Middle layer of a model flying boat's fin, between two cheeks; it also carries the tailplane's aft part. x from nose (aft negative), z from keel, mm; 100 a year.

- Foot: hull bottom, z 30 at x -710 to z 40 at -836.
- Front: lead channel, edge through (-737.5, 61), leaning 41° aft.
- Rear: rudder hinge from (-836.5, 40), raked 19°; rudder top z 137, 53 long.
- Nacelle floor's top passes (-805, 139), tailplane's underside (-805, 166), both rising 1.5° aft. The tailplane is 6 thick, with a slot 30.2 x 6 from x -823, a second one from x -865 that the upper fin's tab fills down to the underside, and its hinge bevel starts at about -927.
- Elevator servo, 22.8 x 12.2, crosses at (-823, 145.5); its lead leaves forward.
- Rudder servo, 22.8 x 26.7 in side view, output at (-802, 97) parallel to the hinge; its plug needs z 70 to 94, open to the channel.
- Elevator load: 8 N vertically at x -953.

One 6 mm foam sheet does all of this, because every neighbour meets it in the side view. It is cut flat. The windows keep square corners, so the servo cases fit with 0.1 mm round them. The router leaves a 1.25 mm radius in these corners, which would foul a case by up to 0.4 mm, so they are finished square with a knife.

Above the rudder it reaches aft as an arm 29 mm deep, 2 mm clear of the rudder's top. The elevator's 8 N acts 83 mm behind the arm's root. Alone, the arm would see 660 / 841 = 0.8 MPa, about twice what the foam stands. So its top edge is glued along the tailplane and, from x -865 to -895, to the foot of the upper fin's tab, which fills the tailplane's slot there. The tailplane then acts as a flange and brings it to about 0.35 MPa, still close to the limit. A 30 mm tab through the tailplane's front slot locates it. The two corners at the tab's foot are finished square with a knife too, because the router's radius there would hold the tailplane about 0.8 mm off the glued edge.

The rudder servo's window has extra room for its ears and swinging arm. A bay from z 70 to 94 opens into the channel for its plug, and a 2.5 x 5 mm notch lets out the elevator servo's lead.

The part in CadQuery (millimetres):

```python
"""Fin core. Its front edge is the back of the wire channel. It stands on the hull's bottom between the hull's sides, and carries the stabiliser.

Drawn flat in the side view: x counts from the nose, y is the brief's z, and the thickness runs along z, toward the right wing.
The nacelle's and tail's own values count from the motor's seat at MOTOR_AT, along the thrust line.
"""

import math
import cadquery as cq

SHEET = 6
GLUE = 0.1  # play round the servo cases, filled with silicone that peels off
HINGE_GAP = 1  # the tape bends over this length
BEVEL = 5.5  # 45 degrees, on the face away from the tape
STEP_X = -540
STEP_H, AFT_RISE = 10, 4.6  # the step and the rise of the afterbody
WING_TOP = 61
FIN_LE_X = -707
FIN_SWEEP = 41
RUDDER_FOOT, RUDDER_RAKE = (-837, 40), 19
RUDDER_HEEL = (-906, 42)
RUDDER_TOP_Z = 137
RUDDER_TE_RAKE = 10.5
FIN_NOSE, CHANNEL_W = 7, 16  # a strip is the leading edge of the middle layer; the wire channel lies between it and the core
PLUG_ROOM_Z = (70, 94)  # in the core, for the rudder servo's plug and spare lead
LEAD_ROOM = 2.5
RUDDER_HORN_S, RUDDER_ROD_L, ARM_SLOT = 65, 52, 24  # up the hinge, well above the water; ahead of it; the arm's room
MOTOR_AT, DOWN_THRUST = (-731, 0, 168), 1.5
FLOOR_Z, STAB_TOP = -37, 2.3
ELEVATOR_X = -202
CORE_TAB = (-92, -122)
ELEVATOR_SERVO_X = -86
LEAD_NOTCH = 5
ROD_R = 3
ROD_PIN = 2
ROD_JOG = ROD_PIN / 2 + ROD_R
SERVO_L = 22.8
SERVO_W = 12.2
SERVO_EARS = 32.3
SERVO_EAR_T = 2.5
SERVO_UP, SERVO_DOWN, SERVO_AXIS = 6.8, 15.9, 6.1
SERVO_BOSS_H = 4
SPLINE_H = 3
ARM_T = 1.5
SERVO_MID = SERVO_AXIS - SERVO_L / 2
SERVO_TOP = SERVO_UP + SERVO_BOSS_H
ARM_TOP = SERVO_TOP + SPLINE_H + 1.2
ARM_MID = ARM_TOP - ARM_T / 2
SERVO_LEAD_Z = 4 - SERVO_DOWN


def sin(a):
    return math.sin(math.radians(a))


def cos(a):
    return math.cos(math.radians(a))


def ahead(p, heading, distance):
    return (p[0] + distance * cos(heading), p[1] + distance * sin(heading))


def side_plane(p, heading):
    """A plane in the side view, with its x along the heading."""
    return cq.Plane(origin=(p[0], p[1], 0), xDir=(cos(heading), sin(heading), 0), normal=(0, 0, 1))


NACELLE = side_plane((MOTOR_AT[0], MOTOR_AT[2]), -DOWN_THRUST)
ELEVATOR_SERVO_Z = FLOOR_Z + SHEET + SERVO_W / 2
FLOOR_TOP, STAB_UNDER = FLOOR_Z + SHEET, STAB_TOP - SHEET


def on_nacelle(x, z):
    """A point of the nacelle in the side view."""
    p = NACELLE.toWorldCoords((x, z))
    return (p.x, p.y)


def meet(p, heading, q, other):
    """Where two lines cross."""
    return ahead(p, heading, ((q[0] - p[0]) * sin(other) - (q[1] - p[1]) * cos(other)) / sin(other - heading))


FIN_ROOT = (FIN_LE_X, WING_TOP)
FIN_LE, HINGE_LINE = 90 + FIN_SWEEP, 90 + RUDDER_RAKE
FIN_TE = ahead(RUDDER_FOOT, RUDDER_RAKE, HINGE_GAP / 2)
KEEL_LINE = (ahead((STEP_X, STEP_H), 90 - AFT_RISE, SHEET), 180 - AFT_RISE)
RUDDER_EYE = ahead(RUDDER_FOOT, HINGE_LINE, RUDDER_HORN_S)
RUDDER_SERVO = side_plane(
    ahead(ahead(RUDDER_EYE, RUDDER_RAKE, RUDDER_ROD_L), HINGE_LINE, -(ARM_MID + 2 * ROD_JOG)), RUDDER_RAKE
)


def servo_window(play):
    """The rudder servo's room, as the side view shows it."""
    return (
        cq.Workplane(RUDDER_SERVO)
        .moveTo(SERVO_MID, (SERVO_TOP - SERVO_DOWN) / 2)
        .rect(SERVO_L + 2 * play, SERVO_TOP + SERVO_DOWN + 2 * play)
        .extrude(SHEET)
        .moveTo(SERVO_MID, SERVO_EAR_T / 2)
        .rect(SERVO_EARS + 1.5, SERVO_EAR_T + 2)
        .extrude(SHEET)
        .moveTo(0, ARM_MID)
        .rect(ARM_SLOT, 2 * (ARM_MID - SERVO_TOP) + 2)
        .extrude(SHEET)
    )


CHANNEL_MID, CHANNEL_BACK = ((ahead(FIN_ROOT, FIN_LE + 90, FIN_NOSE + k * CHANNEL_W / 2), FIN_LE) for k in (1, 2))
RUDDER_LEAD = RUDDER_SERVO.toWorldCoords((SERVO_AXIS, SERVO_LEAD_Z))

shoulder, under = RUDDER_TOP_Z + 2, (on_nacelle(0, STAB_UNDER), -DOWN_THRUST)
knee = meet(*CHANNEL_BACK, on_nacelle(0, FLOOR_TOP), -DOWN_THRUST)
low, high = (meet(*CHANNEL_MID, (0, z), 0) for z in PLUG_ROOM_Z)

outline = [
    meet(FIN_TE, HINGE_LINE, *KEEL_LINE),
    meet(*CHANNEL_BACK, *KEEL_LINE),
    knee,
    meet(knee, 90 - DOWN_THRUST, *under),
    on_nacelle(CORE_TAB[0], STAB_UNDER),
    on_nacelle(CORE_TAB[0], STAB_TOP),
    on_nacelle(CORE_TAB[1], STAB_TOP),
    on_nacelle(CORE_TAB[1], STAB_UNDER),
    on_nacelle(ELEVATOR_X + BEVEL + 1, STAB_UNDER),
    meet(RUDDER_HEEL, 90 + RUDDER_TE_RAKE, (0, shoulder), 0),
    meet(FIN_TE, HINGE_LINE, (0, shoulder), 0),
]
plug_room = (
    cq.Workplane("XY")
    .polyline([low, high, *(meet((RUDDER_LEAD.x - 1, RUDDER_LEAD.y), HINGE_LINE, end, 0) for end in (high, low))])
    .close()
    .extrude(SHEET)
)
elevator_servo = (
    cq.Workplane(NACELLE)
    .moveTo(ELEVATOR_SERVO_X + SERVO_MID, ELEVATOR_SERVO_Z)
    .rect(SERVO_L + 2 * GLUE, SERVO_W + 2 * GLUE)
    .extrude(SHEET)
    .moveTo(ELEVATOR_SERVO_X + SERVO_MID + SERVO_L / 2, ELEVATOR_SERVO_Z)
    .rect(2 * LEAD_ROOM, LEAD_NOTCH)
    .extrude(SHEET)
)
core = (
    cq.Workplane("XY")
    .polyline(outline)
    .close()
    .extrude(SHEET)
    .cut(servo_window(GLUE))
    .cut(plug_room)
    .cut(elevator_servo)
)

result = core
```
